Needed: a housing for a frameless motor that drives a flywheel directly. Heights are from the wheel's tilt axis, z up.

- Stator: 40 mm across, stack from z = -17 to -9, windings 37 mm across and 3.6 mm beyond each end.
- Magnets on the shaft: 24.7 mm across, z = -19 to -7. They pull hard sideways near the stator.
- Lower shaft bearing: 22 mm outside, z = -45 to -38. A cap below, with three M3 screws on a 31 mm circle, takes its lowest 2.2 mm in a recess and supports it.
- The housing is pushed up over the finished rotor. It seats under a plate at z = -21 that has a 46 mm bore and four M3 threads on a 53 mm circle.
- Three phase wires and a Hall cable leave sideways through a 10 mm bush hole at z = -31.2, clear of the shaft.
- The wheel's hub begins at z = -4.
- The bearing loads it with 37 N sideways. Ten a year.

Stator and bearing must share one axis, or the magnets' air gap becomes uneven. The housing is turned from 6061-T6, with pilot, stator bore and bearing seat in one chucking.

The stator is bonded in a 40.05 mm bore against a step to 38.2 mm. Outside, a 45.98 mm pilot centres the housing in the plate, and a 60 mm flange, 4 mm thick, takes the screws.

Assembly decides the inside. A collar carries the 22 mm bearing bore up to z = -22. As the housing goes on, the bearing enters this collar with 23 mm still to travel; the magnets reach the stack only at 10 mm. The rotor is thus guided for 13 mm before the magnets can pull it aside.

Round the collar a milled channel runs down to z = -36.5. The wires lie in it on their way to the side hole, with the collar between them and the shaft.

CAD program (CadQuery, mm):

```python
"""Motor housing."""

import math
import cadquery as cq

M3 = 3
CLEAR = {M3: 3.4}
BREAK, LEAD_IN = 0.3, 0.5
FIT = 0.02
PROFILE = 20
BEARING_OD = 22
CARRIER_WIDTH = 60
YOKE_FOOT = -15
BRIDGE_THICK = 6
BRIDGE_BOTTOM = YOKE_FOOT - BRIDGE_THICK
HUB_BOTTOM = -4
COLLAR_THICK = 3
LOWER_BEARING = -45
STATOR_OD = 40
STACK = 8
RING_LENGTH = 12
RING_TOP = HUB_BOTTOM - COLLAR_THICK
STACK_TOP = RING_TOP - (RING_LENGTH - STACK) / 2
BOND = 0.05
HOUSING_OD, HOUSING_TOP, HOUSING_ROOM, HOUSING_FLOOR, HOUSING_FLANGE, HOUSING_BOLTS = 46, -8, 38.2, -36.5, 4, 53
GUIDE_OD, GUIDE_TOP, GUIDE_LEAD_IN = 25.5, -22, 0.8  # a collar takes the lower bearing 13 mm before the magnets enter the stator, and keeps the wires off the shaft
CAP_RECESS = 2.2
CAP_BOLTS = 31
HOUSING_BOTTOM = LOWER_BEARING + CAP_RECESS
STUD_END = -73
LINE = 8
LINE_HOLE = 10
BUSH_LENGTH = 6
PCLIP_BAND = 1.2
PCLIP_SPACER = 5
PCLIP_AXIS = LINE / 2 + PCLIP_BAND
LINE_Z = BRIDGE_BOTTOM - PCLIP_SPACER - PCLIP_AXIS
FLANGE_BOTTOM = BRIDGE_BOTTOM - HOUSING_FLANGE
HOUSING_SECTION = [(BEARING_OD, HOUSING_BOTTOM, LEAD_IN), (HOUSING_OD, HOUSING_BOTTOM, LEAD_IN), (HOUSING_OD, FLANGE_BOTTOM), (CARRIER_WIDTH, FLANGE_BOTTOM, BREAK), (CARRIER_WIDTH, BRIDGE_BOTTOM, BREAK),
                   (HOUSING_OD - FIT, BRIDGE_BOTTOM), (HOUSING_OD - FIT, HOUSING_TOP, LEAD_IN), (STATOR_OD + BOND, HOUSING_TOP, LEAD_IN), (STATOR_OD + BOND, STACK_TOP - STACK),
                   (HOUSING_ROOM, STACK_TOP - STACK), (HOUSING_ROOM, GUIDE_TOP), (BEARING_OD, GUIDE_TOP, GUIDE_LEAD_IN)]


def half_section(section):
    """The corners of a turned section as (radius, height), with its chamfers cut."""
    corners, points = [cq.Vector(c[0] / 2, c[1]) for c in section], []
    for k, corner in enumerate(section):
        here, sides = corners[k], (corners[k - 1], corners[(k + 1) % len(corners)])
        points += [here + (side - here).normalized() * corner[2] for side in sides] if len(corner) > 2 else [here]
    return [(p.x, p.y) for p in points]


def turned(section):
    return cq.Workplane("XZ").polyline(half_section(section)).close().revolve(360, (0, 0), (0, 1))


def bolt_circle(diameter, count, start=45):
    return [(diameter / 2 * math.cos(a), diameter / 2 * math.sin(a)) for a in (math.radians(start + 360 * k / count) for k in range(count))]


CAP_SCREWS = bolt_circle(CAP_BOLTS, 3, 90)
HOUSING_SCREWS = bolt_circle(HOUSING_BOLTS, 4)

# the wires' channel
channel = (
    cq.Workplane("XY", origin=(0, 0, HOUSING_FLOOR))
    .circle(HOUSING_ROOM / 2)
    .circle(GUIDE_OD / 2)
    .extrude(GUIDE_TOP - HOUSING_FLOOR)
)
housing_holes = cq.Workplane("XY").pushPoints(HOUSING_SCREWS).circle(CLEAR[M3] / 2).extrude(STUD_END)
cap_holes = (
    cq.Workplane("XY", origin=(0, 0, HOUSING_BOTTOM))
    .pushPoints([(x, -y) for x, y in CAP_SCREWS])
    .circle(M3 / 2)
    .extrude(PROFILE / 2, both=True)
)
line_hole = (
    cq.Workplane("XZ", origin=(0, -HOUSING_OD / 2, LINE_Z))
    .circle(LINE_HOLE / 2)
    .extrude(BUSH_LENGTH, both=True)
)

housing = turned(HOUSING_SECTION).cut(channel).cut(housing_holes).cut(cap_holes).cut(line_hole)

result = housing
```
